- Make a removable cross pin for the drive of an underwater claw, 300 a year.
- It spans two aluminium lugs, 17 mm over their outer faces and 6.6 mm apart.
- Seat: 5.5 H7, right through the first lug and 4.2 mm into the second, which keeps a 1 mm floor with a 3.2 mm hole.
- An M3 x 6 button-head screw comes through that hole from outside and must hold the pin against the floor.
- Between the lugs a steel shoe, 6.2 mm thick with a 5.55 mm bore before its thin coat, rocks 8° on the pin.
- Load: 2.94 kN across the pin through the shoe, in either direction.
- The pin may not stand proud of the first lug. It must come out with hand tools while the claw stays on its arm.
- Sea water.

The screw has to find a thread in the pin, yet the pin needs its strength in the middle. So it is drilled only 7 mm from the seated end, just short of the shoe's centre, and is solid from there to the key socket. The M3 thread is 6 mm deep and engages 5 mm of the screw. I estimate 465 MPa at the bore, so the bar is cold-drawn 316 with a proof stress of 500 MPa. That margin is thin and needs a test.

The sleeve is 15.5 mm long and ends 0.5 mm inside the first lug. Its ends are turned to 5.49 mm to fit the seats. Between them a 5.45 mm waist, 7.8 mm long, carries the shoe. It reaches 0.6 mm into each lug, which keeps the load off the seats' edges.

A 2.5 mm hexagon socket in the outer end stops the sleeve turning while the screw is tightened. To remove it, the screw is loosened and pushed.

The model, in FreeCAD:

```python
"""Drive sleeve. z = 0 is the tapped end, which seats in the lug."""

import math

import FreeCAD as App
import Part
from FreeCAD import Vector

SCREW_CHAMFER = 0.3
PIN_CHAMFER = 0.5
THREAD_LEAD = 0.1  # how far a countersink goes beyond its thread where a shoulder bears round it
RUNNING_PLAY = 0.05
SEAT_PLAY = 0.01  # the sleeve is fitted to its reamed seats
LUG_W = 17
DRIVE_SCREW_D = 3
DRIVE_PITCH = 0.5
SLEEVE_SEAT_D, SEAT_FLOOR_T = 5.5, 1  # the sleeve goes through one lug and deep into the other, where its screw draws it to the floor
SLEEVE_D, SLEEVE_L = SLEEVE_SEAT_D - SEAT_PLAY, LUG_W - SEAT_FLOOR_T - PIN_CHAMFER  # its end lies just inside the lug, at the full diameter
WAIST_D, WAIST_L = SLEEVE_SEAT_D - RUNNING_PLAY, 7.8  # the shoe turns on it; it reaches into the lugs, to keep the load off the seats' edges
WAIST_Z = LUG_W / 2 - SEAT_FLOOR_T  # its middle, from the sleeve's tapped end
SLEEVE_LEAD = 0.7  # length of the lead-in, which clears the unreamed end of the seat
SLEEVE_THREAD_L, SLEEVE_DRILL_L = 6, 7  # solid beyond that; a push on the loosened screw ejects it
SLEEVE_KEY, SLEEVE_KEY_DEPTH, SLEEVE_PILOT_D, SLEEVE_PILOT_DEPTH = 2.5, 1.6, 2.6, 2  # socket for an ISO 2936 key that holds it against the screw

radius = SLEEVE_D / 2
waist_bottom = WAIST_Z - WAIST_L / 2
waist_top = WAIST_Z + WAIST_L / 2
chamfer_z = SLEEVE_L - SCREW_CHAMFER

# Outside, from the tapped end up
lead_in = Part.makeCone(radius - SCREW_CHAMFER, radius, SLEEVE_LEAD)
lower_seat = Part.makeCylinder(radius, waist_bottom - SLEEVE_LEAD, Vector(0, 0, SLEEVE_LEAD))
waist = Part.makeCylinder(WAIST_D / 2, WAIST_L, Vector(0, 0, waist_bottom))
upper_seat = Part.makeCylinder(radius, chamfer_z - waist_top, Vector(0, 0, waist_top))
end_chamfer = Part.makeCone(radius, radius - SCREW_CHAMFER, SCREW_CHAMFER, Vector(0, 0, chamfer_z))
sleeve = lead_in.multiFuse([lower_seat, waist, upper_seat, end_chamfer]).removeSplitter()

# Tapped hole with a 90 degree countersink
countersink_r = DRIVE_SCREW_D / 2 + THREAD_LEAD
sleeve = sleeve.cut(Part.makeCylinder(DRIVE_SCREW_D / 2, SLEEVE_THREAD_L))
sleeve = sleeve.cut(Part.makeCone(countersink_r, 0, countersink_r))
sleeve = sleeve.cut(Part.makeCylinder((DRIVE_SCREW_D - DRIVE_PITCH) / 2, SLEEVE_DRILL_L))

# Key socket and its pilot hole
corner_r = SLEEVE_KEY / 2 / math.cos(math.radians(30))
corners = [
    Vector(
        corner_r * math.cos(math.radians(60 * i)),
        corner_r * math.sin(math.radians(60 * i)),
        SLEEVE_L - SLEEVE_KEY_DEPTH,
    )
    for i in range(6)
]
hexagon = Part.Face(Part.makePolygon(corners + [corners[0]]))
sleeve = sleeve.cut(hexagon.extrude(Vector(0, 0, SLEEVE_KEY_DEPTH)))
sleeve = sleeve.cut(
    Part.makeCylinder(SLEEVE_PILOT_D / 2, SLEEVE_PILOT_DEPTH, Vector(0, 0, SLEEVE_L - SLEEVE_PILOT_DEPTH))
)

result = sleeve.removeSplitter()
Part.show(result)
```
